- Holds the nose roller of a pool cleaner, whose two fixed wheels run 268 mm behind it.
- Going tailward the cleaner must run straight; going noseward, on an arc of about 2.5 m radius. No power or control is available for this.
- Datum: a flat seat in the tub, facing down, 25 mm above the pool's floor.
- In the seat: a 7 mm hole 10 mm deep, with a 3.8 mm screw hole beyond it, and a 3.2 mm hole 9.5 mm to the left.
- Roller: 20 mm across, 18 mm wide, its centre 15 mm below the datum.
- Its steel pin: 4 mm across, 26.1 mm between head and clip.
- Load 31 N when set down full of water.
- Sand, chlorine; 30,000 a year.

An arc of 2.5 m over 268 mm needs the roller askew by atan(268 / 2,500), about 6 degrees, in one direction only. Rolling drag can do the switching: it always pushes the pin backward.

So the right leg has a round eye of 4.4 mm, and the left leg a slot that lets the pin's end shift 2.3 mm tailward. Over 22.2 mm between the legs that is 6 degrees. Going tailward, the pin rolls back to the slot's front end and stands straight.

Acetal slides well on wet steel and bears sand. The legs are about 3 mm thick and 25.2 mm over all, which leaves the pin 0.9 mm of end play to swing in. The roller has about 0.6 mm on each side and 1.5 mm above it.

A stem with a screw hole fills the 7 mm hole. A small peg beside it stops the fork from turning, and makes it impossible to fit the wrong way round.

The part in build123d (millimetres):

```python
"""Roller fork."""

import math
from build123d import *

WALL = 3
RIB_DRAFT = 0.6
PILOT = {2.2: 1.75, 2.9: 2.3, 3.5: 2.8}  # holes for thread-forming screws
ROLLER_R = 10
FORK_GAP = 9.6
FORK_LEG = 3
FORK_EYE = 5
EYE_D = 4.4
STEER = 6
STEM_D = 7
STEM_H = 10
DOWEL_Y = -9.5
POCKET_Z = 25


def tan(angle):
    return math.tan(math.radians(angle))


ON = (Align.CENTER, Align.CENTER, Align.MIN)
PIVOT_Y = FORK_GAP + FORK_LEG / 2
SWING = 2 * PIVOT_Y * tan(STEER)


def posts(spots, d, tip, root, mode=Mode.ADD, draft=RIB_DRAFT):
    """Upright round posts, d across at the height tip, which widen toward root."""
    wide = d / 2 + abs(root - tip) * tan(draft)
    with Locations(*[(x, y, min(tip, root)) for x, y in spots]):
        Cone(*((d / 2, wide) if tip < root else (wide, d / 2)), abs(root - tip), align=ON, mode=mode)


def pilots(spots, screw, mouth, floor, mode=Mode.SUBTRACT):
    """Drafted holes for thread-forming screws, with a lead-in."""
    posts(spots, PILOT[screw] + 0.1 - 2 * abs(mouth - floor) * tan(RIB_DRAFT), floor, mouth, mode)
    posts(spots, PILOT[screw], mouth + math.copysign(0.4, floor - mouth), mouth, mode, 40)


def ribs(spots, length, width, tip, root, mode=Mode.ADD, draft=RIB_DRAFT):
    """Upright ribs or slots, length (x) by width (y) at the height tip, which widen toward root."""
    grow = 2 * abs(root - tip) * tan(draft)
    ends = lambda x, y: [Wire.make_rect(length + g, width + g, Plane((x, y, z))) for z, g in ((tip, 0), (root, grow))]
    add([Solid.make_loft(ends(x, y), ruled=True) for x, y in spots], mode=mode)


axle, wide = ROLLER_R - POCKET_Z, FORK_GAP + FORK_LEG
with BuildPart() as fork:
    with BuildSketch(Plane.XZ):
        with Locations((SWING / 2, axle)):
            SlotCenterToCenter(SWING, 2 * FORK_EYE)
        Polygon((-FORK_EYE, axle), (SWING + FORK_EYE, axle), (SWING + FORK_EYE + 0.5, 0), (-FORK_EYE - 0.5, 0), align=None)
    extrude(amount=wide + 1, both=True)
    ribs([(0, 0)], 30, 2 * wide - 2 * FORK_EYE * tan(RIB_DRAFT), axle - FORK_EYE, 0, Mode.INTERSECT)
    ribs([(0, 0)], 30, 2 * FORK_GAP - 0.2, -3.5, axle - FORK_EYE - 1, Mode.SUBTRACT)
    posts([(0, 0)], STEM_D - 0.2, STEM_H, 0)
    posts([(0, DOWEL_Y)], 3, WALL, 0, draft=0.1)
    pilots([(0, 0)], 3.5, STEM_H, -1)
    with BuildSketch(Plane.XZ):
        with Locations((0, axle)):
            Circle(EYE_D / 2)
    extrude(amount=-wide - 1, mode=Mode.SUBTRACT)
    with BuildSketch(Plane.XZ):
        with Locations((SWING / 2, axle)):
            SlotCenterToCenter(SWING - 0.1, EYE_D)
    extrude(amount=wide + 1, mode=Mode.SUBTRACT)

result = fork.part
```
